A spring-loaded finger swings 10 degrees on a shaft and needs an arm that stops it at rest. Datum: the shaft's axis.

The shaft is turned to 5.97 mm. The finger sits beside your arm and carries a 3 mm pin, 5.5 mm above the axis and 3.5 mm away from the stop's side, which reaches 4 mm into the arm and turns it. Between the finger and a bearing's flange there is 6.25 mm, of which about 0.25 mm should stay as end play.

The stop is the head of an M4 hexagon bolt, 7 mm across flats. At rest its flat face stands 13 mm to the side of the axis, upright, centred 28 mm below. The spring holds the arm there with up to 5 N, and it snaps back on each release. It works dry, in vacuum. Two per unit, 80 a year.

Forces are small: 5 N at 28 mm is 140 N·mm, or 22 N on the pin, which sits 6.5 mm from the axis. What matters is a face that does not wear as a steel head taps it, so the arm is 303, which also mills freely.

It is a flat outline 6 mm thick, which leaves the 0.25 mm of end play. Outline and both bores are cut from one side, and the carrier is then faced off. The shaft's bore is reamed to 6 mm, so the arm slides on with 0.03 mm of play. The pin's hole is reamed to 3.03 mm so that the pin slips in by hand, with 2 mm of steel left between the two holes.

The arm runs down to a foot 8 mm deep. Its stop face lies 13 mm from the axis and, once its corners are rounded, spans 23 to 31 mm below it, so it meets most of the bolt's head. Outside corners are rounded by 1 mm and inside ones by 3.2 mm, to suit the cutter.

The model, in build123d:

```python
"""Stop arm."""

from collections import namedtuple
from build123d import *

FAR = (0, 1, 0)
ON_BASE = (Align.CENTER, Align.CENTER, Align.MIN)
PITCH = {2: 0.4, 3: 0.5, 4: 0.7, 5: 0.8, 6: 1, 8: 1.25}
TAP_DRILL = {2: 1.6, 3: 2.5, 4: 3.3, 5: 4.2, 6: 5, 8: 6.8}
PIN_D = 3
DOWEL_SLIP = 0.03
Holes = namedtuple("Holes", "spots way d depth kind through lead", defaults=("drill", False, 0))
LATCH_X = -24
SHAFT_D = 6
ARM_T = 6
LEVER_R = 2
LINK_X, LINK_Z = -3.5, 5.5  # the pin that keys each stop arm to its finger
STOP_X = -11
ARM_STOP_Z = -28


def cut_holes(groups):
    """Cuts groups of holes in the piece that is being built. A blind thread is drilled three pitches deeper."""
    for group in groups.values():
        with Locations(*[Plane(spot, z_dir=group.way) for spot in group.spots]):
            Cylinder(group.d / 2, group.depth, align=ON_BASE, mode=Mode.SUBTRACT)
            if group.kind == "tap" and not group.through:
                Cylinder(TAP_DRILL[group.d] / 2, group.depth + 3 * PITCH[group.d], align=ON_BASE, mode=Mode.SUBTRACT)
            if group.lead:
                Cone(group.d / 2 + group.lead, group.d / 2, group.lead, align=ON_BASE, mode=Mode.SUBTRACT)


STOP_REACH = STOP_X - LATCH_X
ARM_CORNERS = [(-13, 6), (-10, 2), (-10, -3), (5, ARM_STOP_Z - 4), (STOP_REACH, ARM_STOP_Z - 4), (STOP_REACH, ARM_STOP_Z + 5), (6, 5), (-6, 11)]


def lever_bore(thickness, x, z, d):
    return Holes([(x, -thickness / 2, z)], FAR, d, thickness, "ream", True, 0.3)


ARM_HOLES = {"shaft bore": lever_bore(ARM_T, 0, 0, SHAFT_D), "link pin's hole": lever_bore(ARM_T, LINK_X, LINK_Z, PIN_D + DOWEL_SLIP)}


def lever_outline(corners):
    """Outside corners are rounded a little, inside ones to suit the cutter."""
    with BuildSketch() as outline:
        Polygon(*corners, align=None)
        for a, b, c in zip(corners[-1:] + corners[:-1], corners, corners[1:] + corners[:1]):
            hollow = (b[0] - a[0]) * (c[1] - b[1]) < (b[1] - a[1]) * (c[0] - b[0])
            fillet(outline.vertices().sort_by_distance((*b, 0))[0], LEVER_R + 1.2 if hollow else LEVER_R / 2)
    return outline.sketch


corners = ARM_CORNERS
thickness = ARM_T
holes = ARM_HOLES

with BuildPart() as part:
    extrude(Plane.XZ * lever_outline(corners), thickness / 2, both=True)
    cut_holes(holes)

result = part.part
```
